Design the wheel at the rear end of a robot's middle wrist shaft. A fitter must be able to pull it off whenever the wrist is removed, so a heavy press fit is out.

Zero is the face of a 35 x 62 x 14 ball bearing on the same shaft. Its inner ring is 43.6 mm across at the shoulder, and its outer ring begins at 53.4 mm. That outer ring sits in a larger gear, flush at zero, which turns at another speed. Your shaft seat is 35.02 mm and ends at 24 mm; it has a 6 x 6 x 20 key centred at 12 mm. A circlip on a third shaft passes at 28.7 mm.

The pinion has 30 teeth of module 2.5 from 4 to 24 mm, at 120 mm centres. Peak torque is 105 N m, reversing, in grease. 150 pieces a year.

With 120 mm centres and a 30-tooth pinion, the wheel has 66 teeth. They are 20 mm wide like the pinion's, and 105 N m loads them with 1,270 N, about 60 MPa at the root. Case-hardened 16MnCr5, hobbed and ground, gives the surface that reversing duty needs.

A hub 4 mm long and 44 mm across stands toward the bearing. It meets the inner ring only, and it holds the teeth 4 mm away from the large gear that turns beside them. The total length is 24 mm, which ends with the shaft and leaves 4.7 mm to the circlip.

The bore is a plain 35 mm, just 0.02 mm tighter than the shaft, which is light enough for a puller. The key therefore carries the torque: 6,000 N on 14 mm of straight flank, 2.5 mm high, is about 170 MPa at peak. The keyway runs right through for easy broaching.

A plain wheel would give a puller no proper hold: claws that span its 170 mm would have to hook into the 4 mm gap in front of the large gear. So two M8 threads run through the toothed part, opposite each other on an 80 mm circle and kept soft when the case is hardened. The puller then draws on two screws and presses on the shaft's end, through a sleeve round the third shaft, which runs through this one.

CAD program (CadQuery, mm):

```python
"""Bend wheel. z = 0 is its toothed end, 24 mm from the bearing's face, and z runs toward the bearing."""

import math
import cadquery as cq

LEAD_IN = 0.5  # chamfer on turned edges
BACKLASH = 0.12  # off each gear's teeth


def sin(degrees):
    return math.sin(math.radians(degrees))


def cos(degrees):
    return math.cos(math.radians(degrees))


KEY_WIDTH = 6
KEY_HUB = 2.8


def tooth_flank(module, teeth):
    """Root, middle and tip of an involute flank, as (height over the pitch circle, half the tooth's angle)."""
    r = module * teeth / 2
    involute = lambda angle: math.tan(angle) - angle
    half = lambda h: (math.pi / 2 - BACKLASH / module) / teeth + involute(math.radians(20)) - involute(math.acos(min(1, r * cos(20) / (r + h))))
    return [(h, math.degrees(half(h))) for h in (-1.25 * module, -0.1 * module, module)]


def toothed(flank, teeth):
    """The closed edge of a wheel. flank: three (radius, half angle) from root to tip."""
    rim, step = cq.Workplane("XY"), 360 / teeth
    for k in range(teeth):
        rising, falling = ([(r * cos(k * step + way * half), r * sin(k * step + way * half)) for r, half in flank]
                           for way in (-1, 1))
        rim = rim.lineTo(*rising[0]) if k else rim.moveTo(*rising[0])
        rim = (rim.threePointArc(rising[1], rising[2])
               .lineTo(*falling[2])
               .threePointArc(falling[1], falling[0]))
    return rim.close()


# A spur gear along z from 0: its teeth from 0 to face, then a hub to length.
module, teeth = 2.5, 66
face, hub, length, bore = 20, 44, 24, 35
PULLER_THREAD, PULLER_CIRCLE = 8, 80  # two M8, drawn at their full diameter; they are masked when the case is hardened

r = module * teeth / 2
rim = toothed([(r + h, half) for h, half in tooth_flank(module, teeth)], teeth)

part = (
    rim.extrude(face)
    .faces(">Z").workplane(origin=(0, 0, 0))
    .circle(hub / 2).extrude(length - face)
    .faces(">Z").workplane(origin=(0, 0, 0))
    .hole(bore)
)
part = part.faces(">Z").edges().chamfer(LEAD_IN)
part = part.faces("<Z").edges(cq.selectors.NearestToPointSelector((0, 0, 0))).chamfer(LEAD_IN)

keyway = cq.Workplane("XY").box(bore / 2 + KEY_HUB, KEY_WIDTH, length, centered=(False, True, False))
pullers = (
    cq.Workplane("XY")
    .pushPoints([(0, -PULLER_CIRCLE / 2), (0, PULLER_CIRCLE / 2)])
    .circle(PULLER_THREAD / 2)
    .extrude(face)
)

result = part.cut(keyway).cut(pullers)
```
